Design the mount for a safety laser scanner that looks out through the front wall of a driverless truck.

Datum: the wall's inner face, on the centre line, at the height of the scanner's screws.

- Wall: 10 mm thick, with a window 92 mm wide and 52 mm high. It has clearance holes for M5 screws at x = ±73, heights +5 and +28. The screws go in from outside, and nobody can hold a nut behind.
- Scanner: 0.45 kg, 80 mm wide, 48 mm high. Its back must be 22 mm behind the datum face. It has M5 threads there at x = ±16, height 0.
- Its cable leaves the back at x = 0, height +12.
- The part must stay below +37, the level of the frame's decks.
- The scanner is screwed to the part before both go in.

The scanner has to sit 22 mm behind the wall but be fixed from in front of it. That suggests a shallow hat: two feet on the wall, two legs back, and a plate across for the scanner.

I bend it from 3 mm S235. The legs leave 88 mm between them, so the 80 mm scanner has 4 mm on each side. The feet reach out to x = ±84 and carry four M5 clinch nuts, pressed into 6.4 mm holes. With these the screws can be driven from outside.

The part is 50 mm high, from -14 to +36. That takes in both rows of wall screws and stops 1 mm below the decks' level. The back plate has two 5.5 mm holes for the scanner's screws and a 12 mm one for its cable. The blank is laser-cut and bent four times, and the nuts' holes are drilled to size.

The part in CadQuery (millimetres):

```python
"""Scanner bracket, behind the truck's front wall.

The origin is on the floor under the truck's steering axis, with z up and +y to the rear. The brief's datum is at (0, -190, 123).
"""

import cadquery as cq

SIDES = (-1, 1)
CLEAR = {3: 3.4, 4: 4.5, 5: 5.5, 6: 6.6, 8: 9.0, 10: 11.0}
CLINCH = {4: (5.4, 7.9), 5: (6.4, 8.7)}  # clinch nuts: hole, body
BASE_FRONT = -200
BASE_T = 10
DECK_Z, DECK_T = 168, 8
SCANNER_Z, SCANNER_BACK_Y, SCANNER_BOLT_X, BRACKET_T = 123, -168, 16, 3
SCANNER_SCREWS = [(s * 73, z) for s in SIDES for z in (128, 151)]

wall, back = BASE_FRONT + BASE_T, SCANNER_BACK_Y
t = BRACKET_T
z0, z1 = SCANNER_Z - 14, DECK_Z - DECK_T - 1

# right half of the bent sheet; each bend has radius t inside and 2 * t outside
bracket = (
    cq.Workplane("XY", origin=(0, 0, z0))
    .moveTo(0, back)
    .lineTo(44 - t, back)
    .tangentArcPoint((44, back - t), relative=False)
    .lineTo(44, wall + 2 * t)
    .tangentArcPoint((44 + 2 * t, wall), relative=False)
    .lineTo(84, wall)
    .lineTo(84, wall + t)
    .lineTo(44 + 2 * t, wall + t)
    .tangentArcPoint((44 + t, wall + 2 * t), relative=False)
    .lineTo(44 + t, back - t)
    .tangentArcPoint((44 - t, back + t), relative=False)
    .lineTo(0, back + t)
    .close()
    .extrude(z1 - z0)
    .mirror("YZ", union=True)
)

# holes, drilled to the rear from the wall
bracket = (
    bracket.copyWorkplane(cq.Workplane("XZ", origin=(0, wall, 0)))
    .pushPoints(SCANNER_SCREWS)
    .hole(CLINCH[5][0])
    .pushPoints([(s * SCANNER_BOLT_X, SCANNER_Z) for s in SIDES])
    .hole(CLEAR[5])
    .pushPoints([(0, SCANNER_Z + 12)])
    .hole(12)
)

result = bracket
```
